A drone's video board must stay in its canopy while the canopy is off, and the canopy must rest on four rubber dampers. One part does both. Origin at the centre of the board's underside, z up, y backward.
- Board 30 x 30 mm; shield cans hang 2 mm below it, but leave its corners free.
- Dampers, 5.2 mm across, have their tops at z = -3.8, at (±12.75, ±12.75). A 2.5 mm metal sleeve rises through each to the board.
- The canopy takes two 1.4 mm thread-forming screws from below at (±12.75, 19); its face there is at z = -2.2. The pocket round the board is 30.6 mm wide, with its sides open from y = -12.4 to 8, and the tail's inner wall is at y = 23.8.
- A six-wire harness loops through the middle, and an antenna plug is pressed on from below at (7, 12.4).
- 300 a year, dry conditions.

An open frame leaves the middle free for harness and antenna plug. I make it of sintered PA12, since it is small, has posts on one face and countersinks on the other, and needs no tool.

The frame is 1.6 mm thick, which fills the height between dampers and canopy face exactly. It also leaves 0.2 mm under the shield cans. Side bars are 4.5 mm wide and the tail bar 3.5 mm. A wing on each side reaches 1.3 mm further out, into the canopy's side openings.

Four posts, 4.5 mm across, rise 3.8 mm from the damper tops to the board's free corners. Their 2.8 mm holes pass the 2.5 mm sleeves with play, so the sleeves and not the nylon take the screws' clamping load. A small countersink underneath leads each sleeve in. The tail runs on to y = 23.3 to reach the two screws, which pass through 1.6 mm holes.

The model, in CadQuery:

```python
"""Video carrier.

Here z = 0 is the frame's underside, on the damper tops: 3.8 mm below the board's underside, where the brief has its origin.
PLATE_TOP, CARRIER_Z and VIDEO_Z are heights in the whole drone; only their differences shape the part.
"""

import cadquery as cq

PLATE_TOP = 31
STACK = 25.5  # standard 25.5 mm board pattern
VIDEO = 30
VIDEO_Z = 36.4
DAMPER_T = 1.6
CARRIER_Z, CARRIER_T, CARRIER_BAR, CARRIER_HOLE = PLATE_TOP + DAMPER_T, 1.6, 4.5, 2.8
WINGS, WINGS_Y = (32.6, 19.6), -2  # they lie in the canopy's notches
CARRIER_END, TAIL_BAR, CARRIER_SCREW_Y = 23.3, 3.5, 19
SMALL_HOLE = 1.6

frame = (
    cq.Workplane("XY")
    .moveTo(0, -VIDEO / 2)
    .rect(VIDEO, VIDEO / 2 + CARRIER_END, centered=(True, False))
    .extrude(CARRIER_T)
    .edges("|Z")
    .fillet(CARRIER_BAR / 2)
)
wings = cq.Workplane("XY").moveTo(0, WINGS_Y).rect(*WINGS).extrude(CARRIER_T).edges("|Z").fillet(1)
window = (  # the harness hangs through it
    cq.Workplane("XY")
    .moveTo(0, CARRIER_BAR - VIDEO / 2)
    .rect(VIDEO - 2 * CARRIER_BAR, VIDEO / 2 + CARRIER_END - CARRIER_BAR - TAIL_BAR, centered=(True, False))
    .extrude(CARRIER_T)
    .edges("|Z")
    .fillet(2)
)
screw_holes = (
    cq.Workplane("XY")
    .center(0, CARRIER_SCREW_Y)
    .rarray(STACK, 1, 2, 1)
    .circle(SMALL_HOLE / 2)
    .extrude(CARRIER_T)
)
posts = cq.Workplane("XY").rarray(STACK, STACK, 2, 2).circle(CARRIER_BAR / 2).extrude(VIDEO_Z - CARRIER_Z)

carrier = (
    frame.union(wings)
    .cut(window)
    .cut(screw_holes)
    .union(posts)
    .faces("<Z")
    .workplane(origin=(0, 0, 0))
    .rarray(STACK, STACK, 2, 2)
    .cskHole(CARRIER_HOLE, CARRIER_HOLE + 0.6, 90)
)

result = carrier
```
